A wire feeder rides behind the elbow of a welding robot, and something has to hold it there. Take the middle of the elbow's mounting pad as the datum, x forward and y up.
- Pad: M6 threads, 13 mm deep, at (±18, ±14). A grease nipple stands in its middle and must stay usable with a grease gun.
- Feeder: four M6 threads, 12 mm deep, at x = -218 and -248, y = 78 and 122. Its mounting face is in the same plane as the pad.
- The feeder weighs 4 kg. Its centre of mass is at (-218, 60), 58 mm behind that plane.
- The arm shakes it with up to 3 g in any direction.
- Spatter and dust. 200 a year.

Both faces lie in one plane, so a flat plate joins them without a bend. I cut it by laser from S235, tumble it and paint it.

The hard case is a sideways jerk, which bends the plate across its thickness. 4 kg at 3 g is 118 N. Through the two pad screws nearest to the feeder, 0.2 m from its centre of mass, 47 mm of the plate's width is left. At 8 mm thick its section modulus there is 47 x 8² / 6 = 500 mm³, so the stress is 23.6 N m / 500 mm³ = 47 MPa. A 4 mm plate would see 190 MPa and whip about.

The outline is a slanting arm that widens from the pad toward the feeder, with 10 mm corners. Eight 6.6 mm holes take the M6 screws. An 18 mm hole over the nipple lets the grease gun's coupler through, so the feeder stays on during service.

The part in OpenSCAD (millimetres):

```openscad
// Feeder bracket. The origin lies 100 mm behind the middle of the elbow's pad. The large hole lets a grease gun reach the pad's nipple.

$fn = 96;

CLEAR_M6 = 6.6;  // ISO 273 medium hole
PAD_X = 100;
PAD_HOLES = [for (x = [-18, 18], z = [-14, 14]) [x, z]];
FEEDER_BOLTS = [for (x = [-118, -148], z = [78, 122]) [x, z]];
FEEDER_BRACKET = [[130, -28], [130, 28], [60, 34], [-95, 140], [-162, 140], [-162, 62], [-110, 56], [68, -28]];
FEEDER_BRACKET_T = 8;
CORNER_R = 10;
GREASE_HOLE_D = 18;

// Rounds the outer and the inner corners.
module rounded(r) {
    offset(r = r) offset(delta = -r)
        offset(r = -r) offset(delta = r)
            children();
}

module holes(d, places) {
    for (p = places)
        translate(p) circle(d = d);
}

linear_extrude(height = FEEDER_BRACKET_T)
    difference() {
        rounded(CORNER_R) polygon(FEEDER_BRACKET);
        translate([PAD_X, 0]) {
            holes(CLEAR_M6, PAD_HOLES);
            circle(d = GREASE_HOLE_D);
        }
        holes(CLEAR_M6, FEEDER_BOLTS);
    }
```
